Two posts of square tube, 150 x 150 mm, carry the removable beam of an indoor gantry, and each needs a top seat for the beam's foot. Measured from the post's axis, the foot has M16 threads at 100 mm to either side along the beam and 48 mm to either side across it, and is located by a 12 mm dowel held in the seat, 100 mm along the beam on the side away from the other post; the foot is 150 mm wide across the beam. The seat sees up to 14 kN down or 9 kN up, and a forward tilting moment of 3.2 kN m; both seats must end up in one level plane, and 80 are needed a year.

The screws must come up from below, outside the post, so the seat is a plate that overhangs the tube. I cut it by laser from S235, 250 x 170 mm. The width leaves a 10 mm ledge on each side of the post for the weld.

The tilting moment works about the foot's front edge, 75 + 48 = 123 mm from the rear screws: 3.2 kN m / 0.123 m = 26 kN. The 9 kN up pulls 75 mm from that edge and, if it comes at the same time, adds 9 x 75 / 123 = 5.5 kN: 31.5 kN in all, or 16 kN a screw. Each screw pulls 25 mm outside the post's wall. Over half the plate's width, 16 mm of thickness sees about 110 MPa.

Welding pulls the plate out of true, so it starts at 20 mm, and both caps are faced to 16 in one clamping of the stand. The screw holes are 18 mm, for play. The dowel's hole is reamed to 11.97 mm, so that the pin stays in the cap when the beam comes off.

The part in CadQuery (millimetres):

```python
"""Post cap."""

import cadquery as cq

CLEAR = {4: 4.5, 5: 5.5, 6: 6.6, 8: 9, 10: 11, 12: 13.5, 16: 18}  # clearance holes: ISO 273 medium, except M16, which has 18 instead of 17.5
FACED_T = 16
PAD_L = 250
POST_CAP_T = FACED_T
POST_CAP_W = 170
PAD_BOLTS = (200, 96)
DOWEL_SEAT = 11.97

cap = (
    cq.Workplane("XY")
    .box(PAD_L, POST_CAP_W, POST_CAP_T, centered=(True, True, False))
    .edges("|Z")
    .fillet(6)
)
cap = (
    cap.faces(">Z")
    .workplane(origin=(0, 0, POST_CAP_T))
    .rarray(*PAD_BOLTS, 2, 2)
    .hole(CLEAR[16])
)
cap = (
    cap.faces(">Z")
    .workplane(origin=(0, 0, POST_CAP_T))
    .moveTo(PAD_BOLTS[0] / 2, 0)
    .hole(DOWEL_SEAT)
)

result = cap
```
